This is the beam that carries one rotor of a spraying drone; we build 1,200 a year. Measure from its inner end.

A socket with a 30.05 mm bore holds the first 54 mm. Two M2.5 screws enter from the sides at 26 mm. A motor mount clamps it from 407 mm on, and a wall of that mount stands at 455 mm. At 432 mm a 3 mm dowel from below sets the rotor upright, with an M2.5 screw opposite from above.

The rotor axis is at 521 mm, where thrust pulls up with 85 N at most. Two 5 mm power leads at 44 V and a signal lead run inside; some arms add a 6 mm hose and a 3 mm lead. The drone works in spray mist. Weight counts, and price counts more than stiffness. Tell me how far it bends.

The lever from the socket's mouth to the rotor is 521 − 54 = 467 mm, so 85 N makes 39.7 N m. With a 1.5 mm wall, a 30 mm tube has a section modulus of 912 mm³ and sees 44 MPa.

I choose phenolic laminate tube. It costs less than carbon, weighs half as much as aluminium and insulates if a lead chafes. It is soft, though: with a modulus of about 7 GPa the tip rises some 30 mm at full thrust. That has to be proved in flight.

The tube is sawn to 454 mm, 1 mm short of the mount's wall. The 27 mm bore takes all the leads and the hose.

All holes are drilled in one jig, since they fix the rotor's angle to the socket. The socket's are 2.6 mm and lie on the sides, where lift bends the tube least. The dowel's is a close 3.05 mm; the screw opposite gets 2.8 mm.

Left bare, the sawn ends and the holes soak up spray, and there the laminate swells and weakens. So they are sealed with a coat of epoxy varnish, about 0.03 mm thick, before assembly. It narrows a hole by 0.06 mm: the M2.5 screws still pass through 2.54 mm, but a 3.05 mm hole would shrink to 2.99 mm and stop the 3 mm dowel. That hole is therefore drilled 3.1 mm, varnished, and reamed by hand to 3.05 mm once the coat is hard, which leaves 0.025 mm of varnish on its wall. Varnish that runs onto the outside is wiped off while wet, as the socket's bore is only 0.05 mm wider than the tube.

The model, in CadQuery:

```python
"""Arm tube. Its +x side lies underneath."""

import cadquery as cq

ARM_L = 531  # from the hinge's joint face, 10 before the tube's inner end, to the rotor axis
DOWEL_D = 3
PIN_PLAY = 0.05  # as reamed after varnishing; the dowel's hole is first drilled 3.1
TUBE_START = 10
TUBE_D = 30
TUBE_WALL = 1.5
TUBE_PIN_X = 36
TUBE_PIN_HOLE = 2.6
BOX_START = -66
POD_PIN_X = -89
POD_SCREW_HOLE = 2.8
TUBE_L = ARM_L + BOX_START - TUBE_START - 1

POD_PIN_AT = ARM_L + POD_PIN_X - TUBE_START

tube = cq.Workplane("XY").circle(TUBE_D / 2).circle(TUBE_D / 2 - TUBE_WALL).extrude(TUBE_L)

tube_pin_hole = (
    cq.Workplane("XZ", origin=(0, 0, TUBE_PIN_X - TUBE_START))
    .circle(TUBE_PIN_HOLE / 2)
    .extrude(TUBE_D, both=True)
)

pod = cq.Workplane("YZ", origin=(0, 0, POD_PIN_AT))
dowel_hole = pod.circle((DOWEL_D + PIN_PLAY) / 2).extrude(TUBE_D)
pod_screw_hole = pod.circle(POD_SCREW_HOLE / 2).extrude(-TUBE_D)

result = tube.cut(tube_pin_hole).cut(dowel_hole).cut(pod_screw_hole)
```
